A robot arm hangs from a ceiling carriage by this one piece. It joins the carriage above to the output hub of the arm's first reducer, 180 mm lower, on a common upright axis.

**Above:** eight M24 screws, driven from below, at (±237, ±313) and (±313, ±237) mm from the axis. They go into four blocks 140 mm square, centred at (±275, ±275). Two 16 mm pins stand in these at (300, 300) and (-300, -300). The standard footprint is 754 x 754 mm.

**Below:** a hub of 360 mm diameter with a 200 mm pilot, 5 mm high, twelve M16 threads on a 280 mm circle, and a 6 mm dowel on a 240 mm circle. The M16 screws go in from above. Cables come down the middle through the hub's 86 mm bore.

Worst load: 15 kN hanging, with 23 kN m of tilt in any direction. The arm's accuracy starts here, so it must be stiff. Six a year.

The load has to pass from a 280 mm circle to a square more than twice as wide. A cone does that directly. It widens upward from the hub to a flange 43 mm thick (40 under the screws' heads), with a wall of about 29 mm. The tilt makes only about 6 MPa in it, so the metal is there for stiffness.

I cast it in ductile iron, in sand with one core. At six a year a pattern is affordable, and a welded cone would need rolling and much machining.

The worst M16 screw sees 4 M / n D plus its share of the weight, about 29 kN; the worst M24 about 17 kN. The M16 heads bear on a milled floor 32 mm thick, and the M24 heads on milled spots outside the cone, where a key reaches them.

The hub's pilot centres the joint, so its dowel gets a radial slot. On top, one pin has a reamed hole and the other a slot, so they can't fight. An opening of about 120 mm lets the cables through.

The part in CadQuery (millimetres):

```python
"""Base. z = 0 lies level with the arm's second axis, A2: the hub's face is at z = 465, and the carriage's at z = 645."""

import math
import cadquery as cq

BASE_TO_SHOULDER = 645
DRILL_POINT = 0.3
PILOT_PLAY = 0.06
STOCK = 3
CAST_DRAFT = 1.5

HUB_PILOT = 5
PILOT = 200
HUB_CIRCLE, HUB_COUNT = 280, 12
DOWEL = 6
DOWEL_OUT = 6
DOWEL_SEAT, DOWEL_DEEP, DOWEL_SLOT = DOWEL + 0.05, DOWEL_OUT + 2, 9
M16_CLEARANCE, M24_CLEARANCE = 17.5, 25

ADAPTER_OUT = 275
BASE_HALF, BASE_FLANGE, BASE_FLOOR, BASE_LOW = 377, 40, 32, 465  # footprint 754 x 754
BASE_BOLTS = [(i * (ADAPTER_OUT + s * 38), j * (ADAPTER_OUT - s * 38)) for i in (-1, 1) for j in (-1, 1) for s in (-1, 1)]  # the eight M24 screws
BASE_PIN = 300  # two opposite blocks carry a locating pin
BASE_SEAT, BASE_SEAT_DEEP, BASE_SLOT_LONG = 16 + 0.05, 20, 19  # one pin locates the arm; the other only clocks it, in a radial slot


def level(z):
    return cq.Workplane("XY", origin=(0, 0, z))


def turned(profile):
    """A solid of revolution about z, from corners (r, z)."""
    return cq.Workplane("XZ").polyline(profile).close().revolve(360, (0, 0, 0), (0, 1, 0))


def rounded_square(half, r):
    return cq.Sketch().rect(2 * half, 2 * half).vertices().fillet(r)


# The body as cast, and its core
top, under, floor = BASE_TO_SHOULDER + STOCK, BASE_TO_SHOULDER - BASE_FLANGE - STOCK, BASE_LOW + BASE_FLOOR + STOCK
inset = (top - under) * math.tan(math.radians(CAST_DRAFT))
flange = (
    level(under)
    .placeSketch(
        rounded_square(BASE_HALF - inset, 110 - inset),
        rounded_square(BASE_HALF, 110).moved(cq.Location((0, 0, top - under))),
    )
    .loft(ruled=True)
)
bowl = (
    turned([(0, under + 5), (335, under + 5), (335, under - 1), (298, under - 1), (198, BASE_LOW - STOCK), (0, BASE_LOW - STOCK)])
    .edges(cq.selectors.RadiusNthSelector(1))
    .fillet(30)
)
core = (
    turned([(0, top + 30), (289, top + 30), (290, top), (290, top - 12), (188, floor), (62, floor), (60, BASE_LOW - 30), (0, BASE_LOW - 30)])
    .edges(cq.selectors.RadiusNthSelector(2))
    .fillet(20)
)
base = flange.union(bowl).cut(core)

# The carriage's face, the hub's face and the hub's pilot
base = base.cut(level(BASE_TO_SHOULDER).circle(520).extrude(10))
base = base.cut(level(BASE_LOW - 10).circle(215).extrude(10))
base = base.cut(level(BASE_LOW - 9).circle((PILOT + PILOT_PLAY) / 2).extrude(9 + HUB_PILOT + 1))

# A large hub's dowel stands in a radial slot: the pilot centres the link, and the dowel only clocks it
base = base.cut(
    level(BASE_LOW - 1)
    .transformed(rotate=(0, 0, -90 + 180 / HUB_COUNT))
    .center((HUB_CIRCLE + PILOT) / 4, 0)
    .slot2D(DOWEL_SLOT, DOWEL_SEAT)
    .extrude(DOWEL_DEEP + 1)
)

# The screws' heads bear on milled faces
base = base.cut(level(BASE_TO_SHOULDER - BASE_FLANGE).pushPoints(BASE_BOLTS).circle(21).extrude(-2 * STOCK))
base = base.cut(level(BASE_LOW + BASE_FLOOR).circle(160).extrude(2 * STOCK))

# The screws' holes
base = base.cut(
    level(BASE_TO_SHOULDER + 1.5).pushPoints(BASE_BOLTS).circle(M24_CLEARANCE / 2).extrude(-BASE_FLANGE - 3)
)
base = base.cut(
    level(BASE_LOW - 1.5)
    .polarArray(HUB_CIRCLE / 2, 0, 360, HUB_COUNT)
    .circle(M16_CLEARANCE / 2)
    .extrude(BASE_FLOOR + 3)
)

# The locating pins' seats: a reamed hole and a radial slot
base = base.cut(
    cq.Workplane("XZ", origin=(BASE_PIN, BASE_PIN, BASE_TO_SHOULDER))
    .polyline([(0, 1.5), (BASE_SEAT / 2, 1.5), (BASE_SEAT / 2, -BASE_SEAT_DEEP), (0, -BASE_SEAT_DEEP - DRILL_POINT * BASE_SEAT)])
    .close()
    .revolve(360, (0, 0, 0), (0, 1, 0))
)
base = base.cut(
    level(BASE_TO_SHOULDER - BASE_SEAT_DEEP)
    .center(-BASE_PIN, -BASE_PIN)
    .slot2D(BASE_SLOT_LONG, BASE_SEAT, 45)
    .extrude(BASE_SEAT_DEEP + 1)
)

result = base
```
